- Upright shaft in a push-together toy figure; one piece serves as the leg and, again, as the neck.
- Both ends must sit hard on the floors of blind sockets, 31.8 mm apart. The upper floors are whole; the lower ones have a slit right through, 1.92 mm wide, under one pair of arms.
- Heights from the lower floor, as leg: sockets at 0 to 6.7, 12.1 to 19.9 and 20.0 to 31.8 mm. As neck: 0 to 6.8, 7.0 to 14.8, 15.0 to 22.8 and 23.0 to 31.8 mm.
- All sockets are cross-shaped: 4.88 mm over the tips, arms 1.92 mm wide, with gripping ribs 4.68 mm apart. The grip should be 0.08 mm.
- Load: 25 N along the shaft, with 245 N mm of bending near 11 mm up.
- A child pushes it in by hand.
- 200,000 a year, indoors.

The sockets set the section: 4.76 mm over the tips is 0.08 mm tight on the ribs and has 0.12 mm of play elsewhere. Arms 1.8 mm thick have the same play in their slots.

Bending decides the material. The cross has a section modulus of about 7 mm³, so 245 N mm gives 35 MPa. Acetal yields at nearly twice that, and it slides well in a socket. Fillets of 0.4 mm ease the inner corners.

It is injection moulded, split lengthwise and gated on the outer edge of one arm, 4 mm from an end. A gate stub there would jam in the socket, so the gate lies in a round notch, 0.6 mm deep, across that edge. The same notch across the end itself would leave only two arm tips to bear: at the bottom, and a quarter turn out, they would drop into the slit and the shaft would sink by 0.24 mm. With both ends whole, the shaft goes in either way up. Beside the slit two arms always bear, on about 3.4 mm²: 25 N gives some 7 MPa. The notch lies inside an end socket, clear of the ribs there. It leaves a section modulus of about 5.5 mm³, so even the full 245 N mm would give 45 MPa, still short of yield. Both ends have a 0.4 mm chamfer to find the hole. The length is the full 31.8 mm between floors.

The part in OpenSCAD (millimetres):

```openscad
// Long axle. Post and neck: both ends bear on a socket's floor, so the gate lies in a notch in the side of one arm.

$fn = 96;

MODULE = 8;
PLAY = 0.2;
AXLE_D = 4.76;
ARM = 1.8;
LEAD_IN = 0.4;
ROOT_R = 0.4;
GATE_SUNK = 0.6;
GATE_NOTCH_R = 1.3;
GATE_IN = MODULE / 2;  // from the end: inside a socket, clear of its ribs
LONG_L = 4 * MODULE - PLAY;

// Two crossed arms along z about their middle, left over-wide for axle_rod to trim.
module cross(length) {
    linear_extrude(height = length, center = true)
        offset(r = -ROOT_R)
            offset(delta = ROOT_R) {
                square([MODULE, ARM], center = true);
                square([ARM, MODULE], center = true);
            }
}

// Cross axle along z about its middle, with a lead-in at each end.
module axle_rod(length) {
    intersection() {
        hull() {
            cylinder(d = AXLE_D, h = length - 2 * LEAD_IN, center = true);
            cylinder(d = AXLE_D - 2 * LEAD_IN, h = length, center = true);
        }
        cross(2 * length);
    }
}

module notch() {
    translate([0, AXLE_D / 2 - GATE_SUNK + GATE_NOTCH_R, LONG_L / 2 - GATE_IN])
        rotate([0, 90, 0])
            cylinder(r = GATE_NOTCH_R, h = MODULE, center = true);
}

difference() {
    axle_rod(LONG_L);
    notch();
}
```
